Round a motor's stator turns a ring that holds 42 strong magnets on its inside and closes their magnetic circuit. From its front edge, the magnets lie at z = 0.3 to 8.3 with an outside diameter of 84.7 mm and are bonded in; behind them the ring presses onto an aluminium cage of 84.08 mm, up to that cage's 86 mm lip at z = 12.4. The fixed case around it has a bore of 88.2 mm, and motor leads pass 1.8 mm in front of it. It turns at up to 3,840 rpm, passes 2.1 N m at peak, works in dry indoor air, and is needed 1,000 times a year.

Flux has to pass from each magnet to the next through this ring, so it must be magnetic steel, as thick as the room allows. An outside of 87.2 mm leaves 0.5 mm to the case. The bore of 84.76 mm adds a 0.03 mm bond gap behind the magnets, which leaves a 1.2 mm wall. Half of each magnet's width, about 2.6 mm, feeds that wall, so the flux density doubles and the steel runs near saturation; the motor's torque constant must be measured.

It is turned from S235 tube and zinc plated against rust. At z = 8.3 the bore steps down to 84 mm. The step stops the magnets, and the 4.1 mm behind it is the press seat on the cage, with 0.08 mm of interference. The rear is necked to 86 mm, level with the cage's lip, and the front edge has a 0.6 mm chamfer.

The model, in FreeCAD:

```python
"""Rotor ring."""

from math import hypot
import FreeCAD as App
import Part
from FreeCAD import Vector

LEAD = 0.3  # lead-in chamfer
BREAK = 0.2  # broken edge
GLUE = 0.06  # bond gap, on diameter
HUB_BEARING = (12, 21, 7)  # the rotor's bearing, 3801-2RS: bore, outside, width
DOWEL_PROUD, FLANGE_PROUD = 3.2, 1
RING_L = 14.7
RETAINER_T = 6.3
GEAR_ROOM = 18.1
HUB_SUNK = 2.1
STATOR_SEAT = 17  # from the case's front face
STATOR_D = 81
STACK = 8
AIR_GAP = 0.35
MAGNET_T = 1.5
MAGNET_D = STATOR_D + 2 * AIR_GAP + 2 * MAGNET_T
ROTOR_BORE = MAGNET_D + GLUE
ROTOR_D, ROTOR_SKIRT, ROTOR_EDGE, ROTOR_NECK_D, ROTOR_SEAT_D = 87.2, 0.3, 0.6, 86, 84
CAGE_NOSE, CAGE_SHOULDER, CAGE_DISC_T = 1.9, 1, 1.6
CAGE_LIP = 0.7
Z_FLANGE = DOWEL_PROUD
Z_RETAINER = Z_FLANGE + FLANGE_PROUD
Z_RING = Z_RETAINER + RETAINER_T
Z_HOUSING = Z_RING + RING_L
Z_ROTOR_BEARING = Z_HOUSING + GEAR_ROOM + HUB_SUNK
Z_CAGE = Z_ROTOR_BEARING - CAGE_NOSE
Z_STATOR = Z_HOUSING + STATOR_SEAT
CAGE_JOURNAL = CAGE_NOSE + HUB_BEARING[2]
CAGE_DISC = CAGE_JOURNAL + CAGE_SHOULDER
CAGE_BACK = CAGE_DISC + CAGE_DISC_T
MAGNET_STOP = ROTOR_SKIRT + STACK
ROTOR_L = Z_CAGE + CAGE_BACK - CAGE_LIP - Z_STATOR + ROTOR_SKIRT
ROTOR_OUTSIDE = [(ROTOR_D, 0, ROTOR_EDGE), (ROTOR_D, MAGNET_STOP + ROTOR_SKIRT), (ROTOR_NECK_D, MAGNET_STOP + ROTOR_SKIRT + 1), (ROTOR_NECK_D, ROTOR_L)]
ROTOR_INSIDE = [(ROTOR_BORE, 0, BREAK), (ROTOR_BORE, MAGNET_STOP), (ROTOR_SEAT_D, MAGNET_STOP), (ROTOR_SEAT_D, ROTOR_L, LEAD)]


def chamfered(corners):
    """The (radius, z) points of a profile, with its chamfers cut."""
    points, out = [(c[0] / 2, c[1]) for c in corners], []
    for k, (corner, (r, z)) in enumerate(zip(corners, points)):
        if len(corner) < 3:
            out.append((r, z))
            continue
        for r1, z1 in (points[k - 1], points[(k + 1) % len(points)]):
            share = corner[2] / hypot(r1 - r, z1 - z)
            out.append((r + (r1 - r) * share, z + (z1 - z) * share))
    return out


def half_section(corners):
    """A closed profile in the XZ plane, to be revolved about Z."""
    points = [Vector(r, 0, z) for r, z in chamfered(corners)]
    return Part.Face(Part.makePolygon(points + points[:1]))


ring = half_section(ROTOR_OUTSIDE + ROTOR_INSIDE[::-1]).revolve(Vector(0, 0, 0), Vector(0, 0, 1), 360)

result = ring
Part.show(result)
```
